A toy's dart drum turns clockwise, seen from the front, past a fixed piece that fires its five barrels, 72° apart, by pushing in their nylon latches with 3 N each; the drive has 0.06 N m for a shot. Measured from the drum's axis and front face, the latches lie 22.7 to 25.7 mm back, with their noses at a radius of 36.6 mm when set, 35 mm at release and 33.6 mm at their inner stop. The piece hangs from two screw bosses 38.6 mm above the axis, 31 mm back and 7 mm to either side, for 2.6 mm screws, and must also keep a gear case, whose front is 45 mm back and whose top is 37.4 mm above the axis, from tipping forward (100,000 a year).

Nylon latches slide on it at every shot, so I mould it in acetal.

The ramp starts at a radius of 37.2 mm, clear of a set latch, and falls to 33.9 mm over 38° of the drum's turn. That is 1.1 mm past release and 0.3 mm short of the latch's stop. The slope is atan(3.3 / 23.6) = 8°. With a friction of 0.2 a latch then takes 3 × tan(8° + 11°) × 35 = 36 N mm, within the 60 allowed. The way off takes another 10°, so only one latch is on the ramp at a time.

The ramp is the edge of a blade 2.6 mm thick, which stays within the latch's 3 mm. It hangs from a 1.5 mm plate with two 2.9 mm screw holes. The plate runs back to 44.8 mm, where a lip 14 mm wide reaches 2.7 mm down, 0.2 mm in front of the gear case.

The model, in CadQuery:

```python
"""Trip ramp."""

import math
import cadquery as cq

DRAFT = 0.6
WALL = 1.5  # wall of gear cases and drum
CLEAR_D = 2.9
RAMP_T, RAMP_SCREW, RAMP_SEAT = 2.6, (7, 31), 38.6
RAMP = [(37.2, 94), (35.55, 75), (33.9, 56), (37, 46)]
LATCH_Z = 22.7
LATCH_T = 3
CASE_FRONT = 45


def lean(height, draft=DRAFT):
    return abs(height) * math.tan(math.radians(draft))


def polar(radius, angle):
    return radius * math.cos(math.radians(angle)), radius * math.sin(math.radians(angle))


def rib(x, y, root, tip, center, draft=DRAFT):
    """A drafted block along z: x by y at its tip, larger at its root."""
    more = lean(tip - root, draft)
    foot = cq.Plane(origin=(*center, root), xDir=(1, 0, 0), normal=(0, 0, tip - root))
    return cq.Workplane(foot).rect(x + 2 * more, y + 2 * more).extrude(abs(tip - root), taper=draft)


(x, y), under, stop = RAMP_SCREW, RAMP_SEAT - WALL, CASE_FRONT - 0.2
start, middle, apex, end = (polar(*spot) for spot in RAMP)

ramp = rib(end[0] - start[0], RAMP_T, under, end[1] - 1, ((start[0] + end[0]) / 2, LATCH_Z + LATCH_T / 2))
below = (
    cq.Workplane("XZ")
    .moveTo(*start)
    .threePointArc(middle, apex)
    .lineTo(*end)
    .lineTo(end[0] + 2, end[1])
    .lineTo(end[0] + 2, 0)
    .lineTo(start[0] - 2, 0)
    .lineTo(start[0] - 2, start[1])
    .close()
    .extrude(-stop)
)
ramp = ramp.cut(below)

# a third number rounds that corner
corners = [(-x - 3.5, LATCH_Z - 0.3, 1), (end[0] + 0.6, LATCH_Z - 0.3, 0.5), (end[0] + 0.6, y - 3, 2), (x + 3, y + 3.5), (x, stop), (-x, stop), (-x - 3.5, y + 2, 3)]
plate = cq.Workplane("XY", origin=(0, 0, under)).polyline([p[:2] for p in corners]).close().extrude(WALL)
for u, v, radius in (p for p in corners if len(p) > 2):
    plate = plate.edges(cq.selectors.NearestToPointSelector((u, v, under + WALL / 2))).fillet(radius)

hook = (
    cq.Workplane("YZ", origin=(-x, 0, 0))
    .polyline([(stop - 1.6, under), (stop, under), (stop, under - 1.9), (stop - 0.6, under - 2.7), (stop - 1.5, under - 2.7)])
    .close()
    .extrude(2 * x)
)
screws = cq.Workplane("XY", origin=(0, 0, under)).pushPoints([(x, y), (-x, y)]).circle(CLEAR_D / 2).extrude(WALL)

result = ramp.union(plate).union(hook).cut(screws)
```
